- Job: the fixed running surface for one row of 4 mm balls in a linear guide. It must carry load up, down and sideways.
- Datum: the line of the ball centres, with distances measured into the wall.
- Seat: a groove in an aluminium wall, 410 mm long, 8.00 mm high, from 0.5 to 5.5 mm. The wall can be reworked after fitting.
- Opposite: an identical bar in the other wall, its ball line 78 mm away, takes side load the other way. The carriage runs between the two, so the spacing of their arches must be the same all along the stroke.
- Moving past at the ball row's mid-height: a 1 mm wire centred at 2.8 mm, and a plastic tongue 1.2 mm wide reaching to 2.3 mm. Neither may touch.
- 27 balls are in contact at once. In continuous work the worst one presses with about 180 N at 45°.
- At assembly the row of balls rolls in from one end; either end may be used.
- Light oil or grease, some fine dust.
- 2,400 a year.

180 N on a 4 mm ball needs through-hard bearing steel, so this is a 100Cr6 bar, milled, hardened and ground. Two arcs of 2.08 mm radius form a gothic arch that touches the ball at 45° above and below its middle, which takes load up, down and into the wall; the opposite bar takes side load the other way.

A relief 1.5 mm wide runs along the root to 3.75 mm. It clears the wire by 0.25 mm each side and the tongue by 0.15 mm, and leaves 1.75 mm of steel behind it.

The bar is 8.04 mm high for a press fit in the 8.00 mm seat, with 0.5 mm chamfers at the back to lead it in. The front chamfers are 0.82 mm, so that the aluminium can be rolled over them as a lock. The arch keeps some grinding stock until then: once both bars are pressed and rolled in, a form wheel finishes both arches in one set-up, so that their spacing is the same all along the stroke. At 409.8 mm it stays inside the wall's ends. A 0.02 mm crown starts 8 mm from each end of the arch, and the last 1.5 mm flares to 0.3 mm.

The model, in CadQuery:

```python
"""Raceway."""

import math
import cadquery as cq

BODY_L = 410
BALL_D = 4
GUIDE_GAP = 0.5  # from the line of the balls to each raceway's face
RACE_H, RACE_T, RACE_EDGE = 8, 5, 0.5
RACE_PRESS = 0.04  # a bar is so much higher than its seat
RACE_LIP = 0.8
ARCH_R, CONTACT_ANGLE = 0.52 * BALL_D, 45  # gothic arch; a ball touches it at two points
ARCH_OFF = (ARCH_R - BALL_D / 2) * math.sin(math.radians(CONTACT_ANGLE))
ARCH_MOUTH_L, ARCH_MOUTH, CROWN_L, CROWN = 1.5, 0.3, 8, 0.02  # each end is flared and crowned, so that a ball takes its load gently
WIRE_Y = 2.8
ROOT_D = 1.5
RACEWAY_ROOT_Y = WIRE_Y + 0.2
RACE_SHORT = 0.2  # the bar is so much shorter than its seat


def both_sides(half):
    """The corners of one half, followed by their mirror images."""
    return half + [(-x, y) for x, y in reversed(half)]


def arch(end):
    """The room of a ball groove: what two rounds share, each flared and crowned toward its ends."""
    half = [(end, 0), (end, ARCH_R + ARCH_MOUTH), (end - ARCH_MOUTH_L, ARCH_R + CROWN), (end - CROWN_L, ARCH_R)]
    upper, lower = (
        cq.Workplane(cq.Plane(origin=(0, -ARCH_OFF, z), xDir=(-1, 0, 0), normal=(0, 0, 1)))
        .polyline(both_sides(half))
        .close()
        .revolve(360, (0, 0), (1, 0))
        for z in (ARCH_OFF, -ARCH_OFF)
    )
    return upper.intersect(lower)


length = BODY_L
root_y = RACEWAY_ROOT_Y

end = (length - RACE_SHORT) / 2
root = cq.Workplane("YZ").slot2D(2 * root_y + ROOT_D, ROOT_D).extrude(end, both=True)
bar = (
    cq.Workplane("XY", origin=(0, GUIDE_GAP, 0))
    .box(2 * end, RACE_T, RACE_H + RACE_PRESS, centered=(True, False, True))
    .edges("|X and >Y")
    .chamfer(RACE_EDGE)  # leads it into its seat
    .edges("|X and <Y")
    .chamfer(RACE_LIP + RACE_PRESS / 2)  # takes the lips
    .cut(root)
    .cut(arch(end))
)

result = bar
```
